- Shuts the filler of a drone's spray tank; opened by a gloved hand at every refill.
- Datum: the neck's mouth, a flat ring 90 to 97 mm across.
- Neck thread: right-hand, trapezoidal at 30°, 6 mm pitch, 101.6 mm outside on a 97 mm core, ridge 1.8 mm wide at its crest. It runs from 4 to 16 mm below the mouth.
- Tank top: 24 mm below the mouth.
- A foam gasket, 98 mm outside, 86 mm inside and 2 mm thick, is pressed into the cap and squeezed to 1.25 mm by about 2.5 N·m.
- A breather valve snaps into an 8 mm hole in a 2.5 mm wall, clear of the gasket.
- Must not leak when liquid sloshes. Farm chemicals, sun, −10 to 45 °C.
- One per drone, 2,000 a year.

PP resists the chemicals and is stiffer than the usual tank plastics. It has to be a UV-stabilised impact copolymer: unstabilised PP grows brittle in the sun, and homopolymer is brittle from about 0 °C down. The cap is moulded in a plain two-plate mould. At 2,000 a year an unscrewing core isn't worth having, so a lathe cuts the internal thread.

The thread has 0.3 mm of play on the radius and still overlaps the neck's by 2 mm a side. A relief above it gives the tool somewhere to stop. The skirt ends about 17 mm below the neck's mouth, which covers nearly the whole thread and stays 7 mm off the tank.

The body is 107 mm across. Eighteen ribs round the skirt bring it to about 110 mm and give wet gloves a hold; they also back the wall where the thread thins it.

The crown is 2.5 mm thick to suit the breather. Its 8 mm hole sits 26 mm off centre, well inside the gasket.

CAD program (CadQuery, mm):

```python
"""Filler cap."""

import math
import cadquery as cq

FILLER_TOP = 326
NECK_D = 101.6
NECK_TOP = 350
NECK_PITCH = 6
NECK_CORE = 97
NECK_THREAD_Z = 8
THREAD_PLAY, CAP_GROOVE, CAP_RELIEF = 0.3, 2.2, (2, 6)   # on the radius; width at the root of the cap's thread; start and width of its relief
CAP_D, CAP_H, CAP_WALL, CAP_RIBS = 107, 22, 2.5, 18
CAP_SKIRT = CAP_WALL + 1 - CAP_H
GASKET_GAP = 1.25
VENT_X = -26


def tan(a):
    return math.tan(math.radians(a))


def turned(points):
    """Revolves (radius, z) about z."""
    return cq.Workplane("XZ").polyline(points).close().revolve(360, (0, 0, 0), (0, 1, 0))


def helical_ridge(root, crest, root_width, crest_width, pitch, turns):
    """A right-handed thread about z that starts on the x axis; root and crest are radii."""
    path = cq.Wire.makeHelix(pitch, pitch * turns, root)
    return (
        cq.Workplane("XZ")
        .polyline([(root, -root_width / 2), (crest, -crest_width / 2), (crest, crest_width / 2), (root, root_width / 2)])
        .close()
        .sweep(path, isFrenet=True)
    )


NECK_H = NECK_TOP - FILLER_TOP


def trapezoid(root, crest, width, turns):
    """A 30 degree thread of the filler that is so wide at radius crest."""
    return helical_ridge(root, crest, width + 2 * (crest - root) * tan(15), width, NECK_PITCH, turns)


CAP_BORE, CAP_ROOT = NECK_CORE + 2 * THREAD_PLAY, NECK_D + 2 * THREAD_PLAY
CAP_THREAD_Z = NECK_THREAD_Z - NECK_H - GASKET_GAP + 0.25   # its lower flank bears under the neck's


def make_filler_cap():
    """z = 0 is the face that bears on the gasket. The thread is cut on the lathe, in place of an unscrewing core"""
    r, skirt, inside = CAP_D / 2, CAP_SKIRT, CAP_BORE / 2
    mouth = inside - skirt * tan(0.6)
    cap = (
        turned([(0, CAP_WALL), (r - 9, CAP_WALL), (r - 8, CAP_WALL + 1), (r - 0.4, CAP_WALL + 1), (r, skirt), (0, skirt)])
        .faces(">Z")
        .edges(cq.selectors.RadiusNthSelector(-1))
        .fillet(3.5)
    )
    ribs = (
        cq.Workplane("XY")
        .polarArray(r - 0.7, 0, 360, CAP_RIBS)
        .placeSketch(cq.Sketch().rect(4, 9).vertices().fillet(1.5))
        .extrude(CAP_H - 8, taper=2)
        .translate((0, 0, skirt))
    )
    cap = cap.union(ribs)
    cap = cap.cut(turned([(0, 0), (inside, 0), (mouth, skirt + 0.6), (mouth + 0.6, skirt), (0, skirt)]))
    cap = cap.cut(cq.Workplane("XY", origin=(0, 0, -CAP_RELIEF[0])).circle(CAP_ROOT / 2 + 0.1).extrude(-CAP_RELIEF[1]))
    thread = trapezoid(inside - 0.5, CAP_ROOT / 2, CAP_GROOVE, 0.5)
    for k in range(-2, 4):
        cap = cap.cut(thread.rotate((0, 0, 0), (0, 0, 1), 180 * k).translate((0, 0, CAP_THREAD_Z + NECK_PITCH * k / 2)))
    return cap.cut(cq.Workplane("XY").center(VENT_X, 0).circle(4).extrude(CAP_WALL))


result = make_filler_cap()
```
